At the rear of a servo stator, a cap on each of twelve teeth insulates the coil from the iron, holds its two terminal pins and supports the board that joins the coils; that makes 240,000 a year. From the stack's end face and the motor's axis, the tooth is 7.5 mm wide with a 2.5 mm hole at 42 mm radius, slot liners stand 3 mm out on both sides, and the coil, wound tight from 0.8 mm wire, lies between radii of 29.2 and 40.3 mm. The pins, 1 mm thick and 10 mm long with a 1.08 mm knurl, stand 3.3 mm either side of the tooth's middle at 41.6 mm radius; their tips, tapered to 0.33 mm, lie at 15.5 mm. The board's underside lies at 13 mm; it has 1.4 mm holes for the pins, and its bore is notched 3.3 mm wide out to 29.5 mm radius. Winding and iron must stay 3 mm apart at 4 kV impulses, and the winding can reach 125 °C.

Wire tension, soldering heat and 125 °C point to a glass-filled, flame-retardant PBT, and the count to injection moulding.

The cap lifts the coil 4 mm off the iron, with rounded edges for the wire. It is hollowed from below to keep the wall under the coil near 1.6 mm; the heel round the peg stays solid, 4.2 mm long and 4 mm high, and sets the cooling time. Two cheeks hold the coil. They begin 3 mm above the stack, so they spread over the liners' ends instead of cutting into them: 8 mm wide inside, 17 mm outside. A 2.44 mm peg locates the cap.

The outer cheek is 2.6 mm thick, because two 1 mm holes, 4 mm deep, take the pins' knurled roots in it. A post on this cheek and the tall inner cheek both end at 13 mm and carry the board on two points. A pointed finger rises 4 mm further and enters the board's notch, to lead its holes onto the pins. A rise of 3 mm would do so too late: level with the pins' tips the point would be only 1.9 mm wide, so the board could still turn 0.7 mm either way at the notch. That is 1 mm at the pins, whose tips find the holes only within 0.53 mm. At 4 mm the finger's full width enters the notch ahead of the pins and holds the board within 0.3 mm there. Upright faces, but for the peg and the pin holes, have 1 degree of draft.

The model, in CadQuery:

```python
"""Terminal insulator. The rear one. It takes two terminal pins; the ring board lies on its post and its inner cheek, and the pointed finger leads it onto the pins."""

from math import radians, tan
import cadquery as cq

DRAFT = 1
CORE_DRAFT = 3
TOOTH_W = 7.5
PEG_R, PEG_D, PEG_L = 42, 2.5, 3
CREEPAGE = 3  # from the winding to earthed metal and between phases, at least: IEC 60664-1, 4 kV impulse
FILM_T = 0.25
LINER_OUT = CREEPAGE  # the liners lap the insulators
COIL_IN = 29.2
COIL_OUT = 40.3
CROWN_R, CHEEK_T, CHEEK_H, CHEEK_WIDTHS, HEEL = 1, 1.6, 9.5, (8, 17), 44
CROWN_T = LINER_OUT + CROWN_R
TERMINAL_X = 3.3
TERMINAL_Y = 41.6
TERMINAL_D = 1
TERMINAL_ROOT = 4
POST_W = 3
POST_H = 13
FINGER_H = 4  # its full width enters the board's notch ahead of the pins


def slope(length, angle=CORE_DRAFT):
    return length * tan(radians(angle))


def insulator(cheeks):
    """It lies on the end of the tooth that points along y, between two liners; its cheeks, each as (y, width, thickness, height), stand on their ends."""
    inner, parting = COIL_IN - CHEEK_T, (0, 0, LINER_OUT)
    middle = (inner + HEEL) / 2
    crown = (
        cq.Workplane("XY", origin=parting)
        .moveTo(0, middle)
        .rect(TOOTH_W, HEEL - inner)
        .extrude(CROWN_T - LINER_OUT, taper=DRAFT)
    )
    foot = (
        cq.Workplane("XY", origin=parting)
        .moveTo(0, middle)
        .rect(TOOTH_W, HEEL - inner)
        .extrude(-LINER_OUT, taper=DRAFT)
    )
    cap = crown.union(foot).faces(">Z").edges("<X or >X").fillet(CROWN_R - FILM_T)
    for y, width, thickness, height in cheeks:
        cap = cap.union(
            cq.Workplane("XY", origin=parting)
            .moveTo(0, y + thickness / 2)
            .rect(width, thickness)
            .extrude(height - LINER_OUT, taper=DRAFT)
        )
    length = COIL_OUT - COIL_IN - 0.5
    pocket = (
        cq.Workplane("XY", origin=(0, COIL_IN + length / 2, 0))
        .placeSketch(cq.Sketch().rect(TOOTH_W - 2 * CHEEK_T, length).vertices().fillet(0.8))
        .extrude(CROWN_T - CHEEK_T, taper=DRAFT)
    )
    peg = (
        cq.Workplane("XY", origin=(0, PEG_R, 0))
        .circle(PEG_D / 2 - 0.03)
        .extrude(-PEG_L)
        .faces("<Z")
        .chamfer(0.4)
    )
    return cap.cut(pocket).union(peg)


block, inner = 2 * (TERMINAL_Y - COIL_OUT), COIL_IN - CHEEK_T
lean = slope(POST_H - LINER_OUT, DRAFT)
post = (
    cq.Workplane("XY", origin=(0, TERMINAL_Y, CHEEK_H))
    .rect(POST_W, CHEEK_T)
    .extrude(POST_H - CHEEK_H, taper=DRAFT)
)
finger = (
    cq.Workplane("XY", origin=(0, inner + CHEEK_T / 2, POST_H))
    .rect(POST_W, CHEEK_T - 2 * lean)
    .extrude(FINGER_H, taper=DRAFT)
)
cap = (
    insulator([(inner, CHEEK_WIDTHS[0], CHEEK_T, POST_H), (COIL_OUT, CHEEK_WIDTHS[1], block, CHEEK_H)])
    .union(post)
    .union(finger)
    .faces(">Z")
    .edges("<X or >X")
    .chamfer(POST_W / 3)
)
terminals = (
    cq.Workplane("XY", origin=(0, TERMINAL_Y, CHEEK_H))
    .pushPoints([(-TERMINAL_X, 0), (TERMINAL_X, 0)])
    .circle(TERMINAL_D / 2)
    .extrude(-TERMINAL_ROOT)
)

result = cap.cut(terminals)
```
